A rack for wafer frames is lifted by two identical folding handles, whose grips must meet in one gloved hand. Design that handle.

It turns on a 3 mm rod that runs front to back through a tray. From the rod's axis:

- the tray floor is 4.7 mm below;
- the rack stacked on top is 5.7 mm above;
- the rack's side is 79 mm outward;
- the other handle's axis is 40 mm inward.

The tray's rims leave 98 mm between them, front to back. The handle must fold outward and lie flat under the rack above. Raised, it must leave 40 mm between tray floor and grip.

Each handle lifts 80 N. It is handled with gloves in a clean room and washed in water. We need 4,000 a year.

A U bent from 6 mm stainless 304 rod gives a smooth grip with no joints. It is polished, and both legs are cross-drilled in a jig after bending so the 3.2 mm eyes line up.

The legs are 90 mm apart on centre, 96 mm overall, which leaves 1 mm to each rim. The reach is 50 mm. When the two grips touch, each leans 17 mm inward and rises 47 mm, so the finger room is 47 − 3 + 4.7 = 48.7 mm. Folded outward, the grip lies on the tray floor and the handle stays about 3 mm above the axis.

The legs run 3.5 mm past the eye's centre. A 1 mm chamfer on their ends lets them swing about 0.7 mm clear of the floor. With the legs leaning, 80 N becomes 85 N; at mid-grip that gives 85 × 90 / 4 / 21.2 = 90 MPa. Both bends share an 11 mm radius.

The model, in OpenSCAD:

```openscad
// Handle.

$fn = 96;

HANDLE_D = 6;
HANDLE_W = 90;
HANDLE_REACH = 50;
HANDLE_R = 11;
HANDLE_TAIL = 3.5;
HANDLE_CHAMFER = 1;
HANDLE_EYE = 3.2;

eps = 0.01;
y = HANDLE_W / 2;

// Straight leg along +x, chamfered at its free end
module leg() {
    r = HANDLE_D / 2;
    length = HANDLE_TAIL + HANDLE_REACH - HANDLE_R + eps;
    translate([-HANDLE_TAIL, -y, 0])
        rotate([0, 90, 0])
            rotate_extrude()
                polygon([
                    [0, 0],
                    [r - HANDLE_CHAMFER, 0],
                    [r, HANDLE_CHAMFER],
                    [r, length],
                    [0, length]
                ]);
}

// Quarter bend from the leg to the grip
module bend() {
    translate([HANDLE_REACH - HANDLE_R, -y + HANDLE_R, 0])
        rotate([0, 0, -90])
            rotate_extrude(angle = 90)
                translate([HANDLE_R, 0])
                    circle(d = HANDLE_D);
}

module grip() {
    translate([HANDLE_REACH, 0, 0])
        rotate([90, 0, 0])
            cylinder(d = HANDLE_D, h = HANDLE_W - 2 * HANDLE_R + 2 * eps, center = true);
}

difference() {
    union() {
        grip();
        for (side = [0, 1])
            mirror([0, side, 0]) {
                leg();
                bend();
            }
    }
    // Eyes through both legs
    rotate([90, 0, 0])
        cylinder(d = HANDLE_EYE, h = HANDLE_W + 2 * HANDLE_D, center = true);
}
```
